Small pins fasten the metal feet of rimless eyeglasses to the lenses. They are pressed in once with pliers.

- Datum: the lens's front face, on which the foot lies.
- The lens is 2.2 mm thick. A nylon tube lines its hole: 1.4 mm outside, 0.8 mm bore, and open to 2.9 mm below the datum.
- The foot is titanium grade 2 and 1.6 mm thick. The pin is fixed in it for good, without showing on its front.
- The pin must resist a pull of 33 N out of the tube.
- When the lens is changed, the closed end of the tube is cut off and the pin is pushed back out.
- Eight per pair, 240,000 a year.

To hold 33 N in nylon without glue, the pin has barbs that enter easily and catch on the way out. Each has a 0.4 mm ramp ahead, a short land and a square shoulder behind.

There are four, 0.6 mm apart. They measure 0.95 mm across, 0.15 mm over the bore, so they also swell the tube against its hole. The core is 0.8 mm like the bore, and the pull stresses it to 33 / 0.50 = 66 MPa. The pin reaches 2.8 mm down, 0.1 mm short of the bore's end. That puts the first barb's shoulder 2.2 mm down, level with the back of the lens, where the nylon can bulge behind it. A 0.6 mm point finds the bore.

The plain root goes 0.8 mm into the foot, half its thickness, and is laser welded. Titanium grade 2 suits that weld. The pins are headed from wire and the barbs rolled. I estimate a hold of about 37 N, which needs a test.

The model, in OpenSCAD:

```openscad
// Prong. A barbed pin; the foot's seat is z = 0.

$fn = 96;

BORE_D = 0.8;
// welded into the foot; its first barb locks behind the lens
PRONG_D = 0.95;
PRONG_L = 2.8;
PRONG_ROOT = 0.8;
POINT_D = 0.6;
BARBS = 4;
BARB_L = 0.6;
BARB_RAMP = 0.4;

core = BORE_D / 2;
crest = PRONG_D / 2;
barbs = [
    for (k = [0 : BARBS - 1], p = [[crest, BARB_RAMP], [crest, BARB_L], [core, BARB_L]])
        [p[0], k * BARB_L + p[1] - PRONG_L]
];

module prong() {
    rotate_extrude()
        polygon(concat(
            [[0, PRONG_ROOT], [0, -PRONG_L], [POINT_D / 2, -PRONG_L]],
            barbs,
            [[crest, 0], [crest, PRONG_ROOT]]
        ));
}

prong();
```
